- Joins a vibration isolator to the rail below it, under a drone. Four of them carry the camera mount.
- Rail: 12 mm tube with a 1 mm wall; its axis is the datum.
- Isolator: a steel bar 28 mm across the rail and 8 mm along it, 4 mm thick, its underside 8 mm above the axis. It has two M3 threads, 10 mm to either side of the axis.
- For service the rail slides out lengthwise while this piece stays on the isolator.
- Only the underside can be reached with a key.
- Load: 28 N steady and 83 N in a rough landing, plus vibration.
- 240 needed a year.

The rail has to be gripped in flight and released without taking anything off. That suits a split collar whose own fixing screws close it: tight they grip, eased they let the rail slide.

It is milled from 6061 as a block 28 × 16 × 8 mm, the same footprint as the isolator's bar. The bore is 12.06 mm, with a 0.5 mm chamfer at one mouth to catch the rail's end. A 1.5 mm slit opens one side.

Two M3 × 20 screws with a nylon locking patch come up from below through 3.4 mm holes at 10 mm: 16 mm of clamp and 4 mm of bar use their whole length. The one on the slit side closes the collar, and both hold it to the isolator.

About 2 mm of metal remains above and below the bore and 2.3 mm beside the holes. That is plenty for the 83 N of a landing, but the screw on the slit side can pull far harder: at the usual 1 N m for M3 it reaches about 1.7 kN, which can crush the tube's 1 mm wall. So the screw on the solid side is tightened fully first, and the one on the slit side only until the clamp can't be pushed along the rail by hand. Two clamps share a rail, but the isolators give enough to try each by itself. At so light a pull it is the patch that keeps it from shaking loose.

CAD program (build123d, mm):

```python
"""Rail clamp."""

from functools import cache
from build123d import *

BOTH = (1, -1)
CLEAR = {2.2: 2.6, 2.5: 2.9, 2.9: 3.4, 3: 3.4, 4: 4.5, 5: 5.5}
LEAD_IN = 0.5
PIN_D = 3
SLIT = 1.5
SOCKET_PLAY = 0.06
NOTCH_W, NOTCH_H = 14, 7  # for pinned collars only; the rail clamp has no notches
RAIL_D = 12
RAIL_CLAMP_W, RAIL_CLAMP_H, RAIL_CLAMP_L, RAIL_BOLT_X = 28, 8, 8, 10
X = Vector(1, 0, 0)
Z = Vector(0, 0, 1)
HANG = (Align.CENTER, Align.CENTER, Align.MAX)
CUT = Mode.SUBTRACT


def seat(point, normal=Z):
    """The mouth of a hole, or the seat of a screw's head, with z out of the face."""
    return Plane(point, z_dir=normal).location


def drill(d, depth, *seats):
    with Locations(*seats):
        Cylinder(d / 2, depth, align=HANG, mode=CUT)


def lead_in(d, *seats):
    with Locations(*seats):
        Cone(d / 2, d / 2 + LEAD_IN, LEAD_IN, align=HANG, mode=CUT)


def block(x0, x1, y0, y1, z0, z1, radius=0, mode=Mode.ADD):
    """A box between its limits, its upright edges rounded."""
    with BuildSketch(Plane.XY.offset(min(z0, z1))) as plan:
        with Locations(((x0 + x1) / 2, (y0 + y1) / 2)):
            RectangleRounded(abs(x1 - x0), abs(y1 - y0), radius) if radius else Rectangle(abs(x1 - x0), abs(y1 - y0))
    extrude(plan.sketch, abs(z1 - z0), mode=mode)


def tube_collar(bore, width, height, length, bolt, pinned=False, slit=True):
    """A collar round the x axis; the bolt on +y draws its slit shut. A pinned one, which the rail clamp is not, also has a notch above and below, and a pin hole in the upper notch."""
    with BuildPart() as clamp:
        with BuildSketch(Plane.YZ):
            RectangleRounded(width, height, 0.8)
            Circle(bore / 2, mode=CUT)
            if pinned:
                with GridLocations(0, height, 1, 2):
                    RectangleRounded(NOTCH_W, 2 * NOTCH_H, 3.5, mode=CUT)
        extrude(amount=length / 2, both=True)
        lead_in(bore, seat(X * length / 2, X))
        drill(CLEAR[3], height, *[seat((0, side * bolt, height / 2)) for side in BOTH])
        if pinned:
            drill(PIN_D, height / 2, seat(Z * height / 2))
        if slit:
            block(-length, length, 0, width, -SLIT / 2, SLIT / 2, mode=CUT)
    return clamp.part


@cache
def make_rail_clamp(slit=True):
    return tube_collar(RAIL_D + SOCKET_PLAY, RAIL_CLAMP_W, 2 * RAIL_CLAMP_H, RAIL_CLAMP_L, RAIL_BOLT_X, slit=slit)


result = make_rail_clamp()
```
